Technicians reach a robot's battery through an opening in its plastic tail, and the opening needs a door.

The door lies in a recess, 206 wide and 98 high at its floor, with corners of 6 mm and a 1.5 mm radius where floor meets wall. The opening in that floor is 177 × 92, its lower edge 2 mm above the recess's. Four M4 threaded inserts sit at ±96 across and ±34 up from the recess's middle. At its left and right ends the recess is 7.5 mm deep, and nothing may stand out of it. The battery is held by its own screws, so the door only has to bear a push of 100 N by hand. It must come right off, carry no wiring and match the painted shell. 150 are needed a year, for dry indoor use.

A flat plate is enough, since the battery doesn't rest on it. I cut it by laser from 3 mm 5052 aluminium and paint it with the shell.

The outline is 203 × 95, 1.5 mm smaller than the recess all round. With less play the plate's edge would ride up on the radius at the recess's floor and not lie flat. The corners follow at 4.5 mm. At the bottom it still overlaps the opening by half a millimetre, and at the sides by 13, where the screws are.

A push of 100 N in the middle, over the 192 mm between screws, bends it by about 1 mm at 34 MPa. That feels firm enough. Plate and button heads together are 5.2 mm high and stay inside the 7.5 mm recess. With four 4.5 mm holes and no hinge, it lifts clear of the battery's way.

The part in build123d (millimetres):

```python
"""Battery door. A plain plate that comes right off; its inner face is z = 0, and y is the height above the ground, with the recess's middle at y = 88"""

from build123d import *

SIDES = (-1, 1)  # either side of a middle
CLEAR = {3: 3.4, 4: 4.5, 5: 5.5, 6: 6.6}  # ISO 273 medium


def grid(x, y, cx=0, cy=0):
    """The corners of a rectangle with these half sizes."""
    return [(cx + i * x, cy + j * y) for i in SIDES for j in SIDES]


WALL = 3
INSIDE_R = WALL / 2
PANEL_W = 206
PANEL_Z = (39, 137)
PANEL_CORNER = 6
DOOR_T = 3
DOOR_PLAY = INSIDE_R
DOOR_SCREWS = grid(96, 34, 0, 88)


def recess(x, width, heights, grow):
    with BuildSketch() as outline:
        with Locations((x, sum(heights) / 2)):
            RectangleRounded(width + 2 * grow, heights[1] - heights[0] + 2 * grow, PANEL_CORNER + grow)
    return outline.sketch


with BuildPart() as door:
    with BuildSketch():
        add(recess(0, PANEL_W, PANEL_Z, -DOOR_PLAY))
        with Locations(DOOR_SCREWS):
            Circle(CLEAR[4] / 2, mode=Mode.SUBTRACT)
    extrude(amount=DOOR_T)

result = door.part
```
